- Takes the push of a micrometer spindle and passes it to the carriage of a hand-driven slide. Also stops the carriage at one end of its travel.
- Datum: the lug's stop face, on the spindle axis; x toward the micrometer, z up.
- Carriage: a flat roof 4.5 mm above the axis, which may be tapped 5.5 mm deep.
- Spindle: 5 mm, flat end, pushing with up to 7.4 N. It must meet a hardened 3 × 10 mm dowel pin whose tip stands at x = 4.2.
- Stop: a bracket face with a 5.4 mm spindle hole around the axis, reaching 4 mm above it. A hand can drive the lug against it with up to 83 N.
- Room: a trough whose floor is 3 mm below the axis and whose nearer wall is 3.8 mm to one side. On the other side a spring starts at 6.4 mm.
- Room air. 600 a year (two per product).

The spindle turns against its contact point, which would wear aluminium. The lug therefore carries the hardened pin and is itself a light block, milled from 6061-T6 and black anodised with the pin's bore masked.

- **Section, 6 × 7 mm:** it clears the trough wall by 0.8 mm and the floor by 0.5 mm. It is also wider than the 5.4 mm spindle hole, so its front face lands on the bracket. The strip above the hole alone gives 6 × 1.3 = 7.8 mm², or 83 / 7.8 = 11 MPa.
- **Pin bore, 2.97 mm, 6.3 mm deep:** a press fit for the 3 mm pin. With 4.2 mm standing out, 5.8 mm is held and 0.5 mm stays free behind it.
- **Length, 19.5 mm:** two M2.5 screws go up into the roof, 10 and 16 mm behind the front face. This keeps their counterbores clear of the pin bore, with 1.3 mm between. The heads are sunk because the trough floor is so close.

The part in CadQuery (millimetres):

```python
"""Thrust lug. The origin is the middle of the stop face's top edge, 4.5 mm above the spindle axis."""

import cadquery as cq

CLEAR = {2: 2.4, 2.5: 2.9, 3: 3.4, 3.5: 3.7, 5: 5.5}
SINK = {2: (4.1, 2.2), 2.5: (4.8, 2.7), 3: (5.8, 3.2), 3.5: (6.2, 3.7)}  # counterbores: diameter, depth
TRAVEL = 12.7
DRIVE_Z = 4
OVERRUN = 0.5  # from each end of the rated travel to the stop
TUNNEL_H = 8.5
LUG_L, LUG_W, LUG_H, LUG_SCREWS = 19.5, 6, 7, (10, 16)
THRUST_SEAT = 2.97
PIN_L = 10
BRACKET_L = 11
STEP_L = 7
STEM_L, SPINDLE_OUT = 9.5, 17.5  # the spindle stands this far out of the stem at zero
THRUST_OUT = STEP_L + BRACKET_L - STEM_L - SPINDLE_OUT + TRAVEL + OVERRUN
THRUST_DEPTH = PIN_L - THRUST_OUT + 0.5

lug = (
    cq.Workplane("XY")
    .box(LUG_L, LUG_W, LUG_H, centered=(False, True, False))
    .translate((-LUG_L, 0, -LUG_H))
    .faces("<Z")
    .workplane(origin=(0, 0, 0))
    .pushPoints([(-x, 0) for x in LUG_SCREWS])
    .cboreHole(CLEAR[2.5], *SINK[2.5])
    .faces(">X")
    .workplane(origin=(0, 0, DRIVE_Z - TUNNEL_H))
    .hole(THRUST_SEAT, THRUST_DEPTH)
)

result = lug
```
